A fuse tube stands on a folding joint that collapses when the fuse blows. This part joins the tube to that joint. Sizes are from the tube's axis and its lower mouth.

- Tube: glass-epoxy, 31.75 outside. An inner liner, 22.2 across, must not be pierced.
- Joint: an eye 16 wide and 7.5 in radius on the trunnion below, with a 6 mm rivet 31.5 off the tube's axis and 27 above the mouth.
- Stop: a flat on the trunnion, 36.5 off the axis and from 1.5 below the mouth to 12 above it, prevents folding the wrong way.
- Latch: two hooks, 1.5 thick and 20.4 apart inside, lie 4 to 7.5 mm below the mouth, about 32.5 off the axis. They must find something to hold down against some 33 N, and be free to swing away.
- An arc's recoil puts about 420 N (estimated) through the joint.
- Outdoors; 20,000 a year.

Sleeve, fork and latch toe all sit at different heights, which a casting joins in one piece. Gravity die cast brass resists weather and needs only 1.5° of draft.

The sleeve is 42 long and 38 across, bored to 31.9, which leaves a thin film for epoxy. A 5 mm pin backs the bond. It crosses 16.5 off the axis, so it notches the tube's outside to a radius of 14 and stays clear of the liner at 11.1.

Two lugs reach down to the rivet, 17.2 apart round the 16 mm eye and 6.4 thick each. Under 420 N the rivet's bearing pressure is only 420 / (6 x 12.8) = 5.5 MPa.

In front of them a heel, 12 x 4.5, runs down to the trunnion's flat. Its toe reaches past the flat and ends below the mouth in a crossbar 23 wide and 4 thick, whose two ends the hooks catch. Bore, fork gap and holes are machined. So are the sleeve's two ends, which are square to the tube and have no draft: the die adds 1 mm to each.

The part in CadQuery (millimetres):

```python
"""Lower ferrule.

x runs up the tube from the sleeve's lower end, which is 6 above the tube's mouth; z is 0 on the tube's axis and falls toward the trunnion.
HEEL_SEAT, TOGGLE and TOE_X are measured from the pivot on which the trunnion swings.
"""

import math

import cadquery as cq

DRAFT = 1.5
STOCK = 1
CAST_FILLET = 1.5
HEEL_SEAT = 10
TOGGLE = (37.5, 15)
EYE_R = 7.5
TOGGLE_PIN = 6
PIN_PLAY = 0.1
FERRULE_D, FERRULE_BORE, FERRULE_EDGE = 38, 31.9, 1
LOWER_L = 42
LUG_DROP = 31.5
LUG_HALF = 15
LUG_GAP = 17.2
HEEL_T, HEEL_W = 4.5, 12
TOE_X, TOE_T, TOE_BAR, TOE_W = 3, 4, 5, 23  # the heel's toe ends in a crossbar, which the two hooks latch
PIN_D, PIN_L, PIN_OFFSET, PIN_BOSS = 5, 26, 16.5, 10


def rounded(corners):
    """A face through corners (x, y, radius)."""
    points = [c[:2] for c in corners]
    face = cq.Sketch().polygon(points + points[:1])
    for x, y, radius in corners:
        if radius:
            face = face.vertices(cq.selectors.NearestToPointSelector((x, y, 0))).fillet(radius).reset()
    return face


def root_edges(part, side):
    """The edges where a boss above (side 1) or a lug below (side -1) meets the barrel."""
    def at_root(edge):
        p = edge.positionAt(0.5)
        return abs(math.hypot(p.y, p.z) - FERRULE_D / 2) < 0.01 and side * p.z > FERRULE_D / 4
    return part.edges().filter(at_root)


def ferrule_sleeve(length, pin):
    barrel = cq.Workplane("YZ").circle(FERRULE_D / 2).extrude(length).edges("%CIRCLE").fillet(FERRULE_EDGE)
    boss = (
        cq.Workplane("XZ")
        .center(*pin)
        .circle(PIN_BOSS / 2)
        .extrude(PIN_L / 2, both=True, taper=DRAFT, combine=False)
    )
    # the boss's +x flank meets the barrel sharp
    return (
        root_edges(barrel.union(boss), 1)
        .filter(lambda edge: edge.Center().x < pin[0] + 1)
        .fillet(CAST_FILLET)
    )


def lower_ferrule_body():
    body = ferrule_sleeve(LOWER_L, (LOWER_L / 2, PIN_OFFSET))
    lug = (
        cq.Workplane("XZ")
        .center(LOWER_L / 2, -LUG_DROP / 2)
        .slot2D(LUG_DROP + 2 * EYE_R, 2 * EYE_R, 90)
        .extrude(LUG_HALF, both=True, taper=DRAFT, combine=False)
    )
    body = root_edges(body.union(lug), -1).fillet(CAST_FILLET)
    sole, toe, heel = HEEL_SEAT - TOGGLE[1] - LUG_DROP, TOE_X - TOGGLE[0] + LOWER_L / 2, FERRULE_EDGE / 2
    # heel and toe, which the two hooks hold down on the trunnion
    profile = rounded([(heel, 0, 0), (heel, sole + TOE_T + 1, 2), (toe + 2, sole + TOE_T - 0.5, 0), (toe + 2, sole + 0.5, 0), (heel, sole, 0),
                       (heel + HEEL_T, sole, 1), (heel + HEEL_T, 0, 0)])
    heel_and_toe = cq.Workplane("XZ").placeSketch(profile).extrude(HEEL_W / 2, both=True, taper=DRAFT, combine=False)
    crossbar = (
        cq.Workplane("XZ", origin=(toe + TOE_BAR / 2, 0, sole + TOE_T / 2))
        .placeSketch(cq.Sketch().rect(TOE_BAR, TOE_T).vertices().fillet(1))
        .extrude(TOE_W / 2, both=True, taper=DRAFT, combine=False)
    )
    return body.union(heel_and_toe).union(crossbar)


bore = cq.Workplane("YZ").circle(FERRULE_BORE / 2).extrude(LOWER_L)
lug_gap = (
    cq.Workplane("XY", origin=(LOWER_L / 2, 0, -FERRULE_D / 2 - STOCK - LUG_DROP))
    .box(2 * EYE_R + 2, LUG_GAP, LUG_DROP, centered=(True, True, False))
)
pin_hole = cq.Workplane("XZ").center(LOWER_L / 2, PIN_OFFSET).circle(PIN_D / 2).extrude(FERRULE_D, both=True)
toggle_hole = (
    cq.Workplane("XZ")
    .center(LOWER_L / 2, -LUG_DROP)
    .circle((TOGGLE_PIN + PIN_PLAY) / 2)
    .extrude(FERRULE_D, both=True)
)

result = lower_ferrule_body().cut(bore).cut(lug_gap).cut(pin_hole).cut(toggle_hole)
```
